Totes on our cart stand on a sloping deck and lean against a low stop wall in front. You are designing the wire that forms both, repeated 56 times a shelf at 20 mm pitch: 1,120,000 a year.

In end view, from the middle of the shelf frame (x to the rear, z up), it joins these lengthwise rods. Under the slope: 10 mm rod at (226.5, 12); 6.35 mm rods at (138.6, −12.1) and (−29.2, −61.9). On top of it at the rear: 6.35 mm at (229.9, 25.1). Outside the stop wall: 6.35 mm at (−189.9, −90.9) and (−226.5, −19.2). The last is welded under the frame's 8 mm rod at (−226.5, −12). The slope is 16.5°; the wall leans forward 27° from upright.

Only the rods at (226.5, 12) and (−226.5, −19.2) are held; the others just tie the wires together. A shelf carries 200 kg, evenly spread. Nothing may pass x = 240. Dry indoor use.

Each wire takes 1,962 / 56 = 35 N on its slope, and is held at points 447 mm apart. The front one takes 15.8 N, and bending peaks 226 mm behind it at 2.1 Nm. In 4 mm wire that is about 340 MPa, under the 355 of S355. In 3 mm wire it would be 800. Ordering the wire hard-drawn adds reserve for uneven loads.

Slope and stop wall are one piece, so the load goes round the corner without a joint. The wire is an L with a single bend in one plane, which suits cutting and bending from coil at over a million a year. The legs are about 430 and 97 mm, measured to the corner, with 100.5° between them. The bend has a 6 mm centreline radius, so the inside radius equals the wire's thickness.

Both ends run 2 mm past the centre of the last rod they cross, which gives the weld a full crossing and keeps the rear end inside x = 234. The front end stops 0.4 mm short of the 8 mm rod above it. Plating follows once the shelf is welded.

The model, in OpenSCAD:

```openscad
/*
Deck wire. The origin is the corner where the legs' centrelines meet, at x = -179.2, z = -101.2 from the middle of the shelf frame.
*/

$fn = 96;

SPAN_X = 435;
ROD_D = 6.35;
ROD_Z = 12;
OUTSET = 9;
FRONT_ROD_D = 8;  // the frame's rod at the front; the stop wall's top rod is welded under it
REAR_ROD_D = 10;  // the frame's rod at the rear, on which the wire lies
WELD_SET_DOWN = 0.6;  // the welder sinks the wire this far into each rod that it crosses
SET_DOWN = WELD_SET_DOWN / 2;  // the share of it that is drawn; the rest lies within the weldment's tolerance
TRUSS_X = SPAN_X / 2 + OUTSET;
WIRE_D = 4;
WIRE_R = 6;
WIRE_TAIL = 2;
SLOPE = 16.5;
WALL_LEAN = 27;
EDGE_ROD_BACK = 7;
eps = 0.01;

// The direction in the XZ plane, as [x, z], that rises from +x by angle.
function way(angle) = [cos(angle), sin(angle)];

UP_SLOPE = way(SLOPE);
OFF_SLOPE = way(SLOPE + 90);
UP_WALL = way(WALL_LEAN + 90);
OFF_WALL = way(WALL_LEAN);
CROSSING = (ROD_D + WIRE_D) / 2 - SET_DOWN;
WIRE_FRONT = [-TRUSS_X, -ROD_Z - (FRONT_ROD_D + ROD_D) / 2] + OFF_WALL * CROSSING;
WIRE_REAR = [TRUSS_X, ROD_Z] + OFF_SLOPE * ((REAR_ROD_D + WIRE_D) / 2 - SET_DOWN);
WALL_L = ((WIRE_FRONT - WIRE_REAR) * OFF_SLOPE) / (UP_WALL * OFF_SLOPE);
BEND = WIRE_FRONT - UP_WALL * WALL_L;
SLOPE_L = norm(WIRE_REAR - BEND) + EDGE_ROD_BACK;

// the bend is tangent to both legs
half_angle = (WALL_LEAN + 90 - SLOPE) / 2;
setback = WIRE_R / tan(half_angle);
bend_centre = way((WALL_LEAN + 90 + SLOPE) / 2) * (WIRE_R / sin(half_angle));

// A straight leg that rises from +x by angle and ends at length from the corner.
module leg(angle, length) {
    rotate([0, 90 - angle, 0])
        translate([0, 0, setback - eps])
            cylinder(d = WIRE_D, h = length - setback + eps);
}

module bend() {
    translate([bend_centre[0], 0, bend_centre[1]])
        rotate([90, 0, 0])
            rotate([0, 0, WALL_LEAN + 180])
                rotate_extrude(angle = 180 - 2 * half_angle)
                    translate([WIRE_R, 0])
                        circle(d = WIRE_D);
}

module wire() {
    union() {
        leg(WALL_LEAN + 90, WALL_L + WIRE_TAIL);
        bend();
        leg(SLOPE, SLOPE_L + WIRE_TAIL);
    }
}

wire();
```
